Needed: the front upright of a phone holder on a robot car, two per car and 20 a year. A phone stands on its long edge behind it and leans against its tip, pressed there by a sprung jaw with about 3 N. The upright should give a millimetre or two and spring back.

All heights are from the lower fixing bolt. That bolt, an M4, joins the upright to a foot. A second M4, at 12.7 mm, holds the bracket on which the phone stands. The phone's lower edge is at 19.7 mm, and it should be supported some 60 mm above that edge. Both brackets are 12.7 mm wide and lie on the rear face.

Pupils also lift the car by the tip. That puts 12 N on a lever of about 60 mm at the lower bolt, and it must not leave a bend.

This is a leaf spring that doubles as a handle. A flat strip does both: 1 mm spring steel, 12.7 mm wide to match its brackets, laser cut from hard stock. It is tumbled, zinc plated and then baked, because plating can make hard steel brittle.

It is 88.9 mm long with round ends, so the tip stands 82.5 mm above the lower bolt and 63 mm above the phone's edge. Seven 4.4 mm holes follow a 12.7 mm pitch, and the lowest two take the bolts.

Above the second bolt, 70 mm are free. Under 3 N the tip moves 3 x 70³ / (3 x 200,000 x 1.06) = 1.6 mm, and slightly more because of the holes. The stress beside a hole is then 3 x 70 / 1.38 = 152 MPa. Lifting the car gives 12 x 60 / 1.38 = 520 MPa at the lower bolt, which spring steel takes without a set and soft sheet would not.

The part in FreeCAD (millimetres):

```python
"""Long strip."""

import FreeCAD as App
import Part
from FreeCAD import Vector

SHEET = 1
STRIP_W, STRIP_HOLE = 12.7, 4.4
LONG_HOLES = 7
LONG_PITCH = 12.7
holes = LONG_HOLES
pitch = LONG_PITCH

r = STRIP_W / 2
length = (holes - 1) * pitch

outline = Part.Wire([
    Part.LineSegment(Vector(r, 0, 0), Vector(r, length, 0)).toShape(),
    Part.Arc(Vector(r, length, 0), Vector(0, length + r, 0), Vector(-r, length, 0)).toShape(),
    Part.LineSegment(Vector(-r, length, 0), Vector(-r, 0, 0)).toShape(),
    Part.Arc(Vector(-r, 0, 0), Vector(0, -r, 0), Vector(r, 0, 0)).toShape(),
])
strip = Part.Face(outline).extrude(Vector(0, 0, SHEET))

drills = [
    Part.makeCylinder(STRIP_HOLE / 2, SHEET + 2, Vector(0, i * pitch, -1))
    for i in range(holes)
]

result = strip.cut(drills)
Part.show(result)
```
